A removable cover is needed for the narrow bay between a shunter's nose and its battery flap, on the left side. Distances run back from the nose seam; heights are from the paving, widths from the middle.

- The nose sheet ends 1 mm ahead of the seam; the flap begins 372 mm behind it.
- Posts, 40 mm wide, stand at 0 and 272 mm. Their outer faces are at 1,097.5, and lean in by 17° above 1,505 high.
- The post at 272 has M8 threads at 1,085 and 1,378 high, and 87 mm up its leaning part.
- The skirt below turns in to 1,082 at 984 high. Together the two must form a V groove, which begins at 1,030.
- The roof's edge begins at 1,700 high.
- A marker lamp, held by separate bosses on the cover's back, has a 103.4 mm rim at 116 mm and 1,385 high.
- Load: people lean on it.
- 12 a year.

The cover has to follow the posts and finish the groove, so it is one sheet with two bends. It starts in the root of the V at 986 mm, comes out to a half-width of 1,100 at 1,030, stands upright to 1,505 and leans in by 17° up to 1,699. The bends also stiffen a panel that is only 369 mm wide.

I use 2.5 mm DC01, laser-cut and bent on the brake at an inside radius of one thickness. No press tool is needed.

Three 9 mm holes take the M8 screws in the rear post. The front edge has no screws. It lies on the post at the seam, so anyone who leans on it presses it home. Pulled outward, that edge is the weak side.

The lamp's hole is 104 mm, which leaves 0.3 mm round the rim. With gaps of 2 mm to nose, skirt and flap, the panel comes off on its own.

The model, in build123d:

```python
"""Front panel left.

x runs back along the shunter, with the nose seam at -2570; z is up from the paving, and the left side lies toward -y.
"""

import math
from build123d import *

def sin(degrees):
    return math.sin(math.radians(degrees))


def cos(degrees):
    return math.cos(math.radians(degrees))


def tan(degrees):
    return math.tan(math.radians(degrees))


CLEAR = {3: 3.4, 4: 4.5, 5: 5.5, 6: 6.6, 8: 9, 10: 11, 12: 13.5, 16: 17.5, 20: 22, 24: 26}  # ISO 273 clearance holes
SKIN = 2.5  # sheet of the whole body
SEAM = 2  # gap between panels
HALF = 1100  # half the width
GROOVE_Z = 985
GROOVE_HIGH = 1030
GROOVE = 18
CREASE_Z, LEAN = 1505, 17  # above it the sides lean in
PANEL_TOP = 1699
FLAP_FRONT = -2200
NOSE_SEAM = -2570
LAMP_HOLE, LAMP_X, LAMP_Z = 104, (-197, -2454), 1385  # each lamp sits behind a plain hole in the skin
POST_X = (-22.5, -1127, -2298, NOSE_SEAM)  # screw lines of the upper panels, and the nose seam
PANEL_SCREW_Z, LEAN_SCREW = (1085, 1378), 87  # the third screw lies this far up the leaning part


def side_y(z):
    """Half the width at a height above the groove."""
    return HALF - max(z - CREASE_Z, 0) * tan(LEAN)


LEANING = Plane(origin=(0, -HALF, CREASE_Z), x_dir=(1, 0, 0), z_dir=(0, -cos(LEAN), sin(LEAN)))  # outer face of the near side's upper part


def bent(corners, t=SKIN, side=Side.RIGHT, radius=None):
    """Section of a bent sheet from the corners of its outer face; the inside radius is one thickness, unless given."""
    with BuildSketch() as section:
        with BuildLine():
            FilletPolyline(*corners, radius=(radius or t) + t)
            offset(amount=t, side=side)
        make_face()
    return section.sketch


PANEL_SECTION = [(GROOVE - HALF, GROOVE_Z + SEAM / 2), (-HALF, GROOVE_HIGH), (-HALF, CREASE_Z), (-side_y(PANEL_TOP), PANEL_TOP)]
SIDE = Plane.XZ.offset(HALF)
front = NOSE_SEAM + SEAM / 2
rear = FLAP_FRONT
posts = POST_X[2:3]
lamp = LAMP_X[1]

with BuildPart() as piece:
    extrude(Plane.YZ.offset(front) * bent(PANEL_SECTION), amount=rear - front, dir=(1, 0, 0))
    with BuildSketch(SIDE):
        with Locations(*[(x, z) for x in posts for z in PANEL_SCREW_Z]):
            Circle(CLEAR[8] / 2)
        with Locations((lamp, LAMP_Z)):
            Circle(LAMP_HOLE / 2)
    extrude(amount=-SKIN, mode=Mode.SUBTRACT)
    with BuildSketch(LEANING):
        with Locations(*[(x, LEAN_SCREW) for x in posts]):
            Circle(CLEAR[8] / 2)
    extrude(amount=-SKIN, mode=Mode.SUBTRACT)

result = piece.part
```
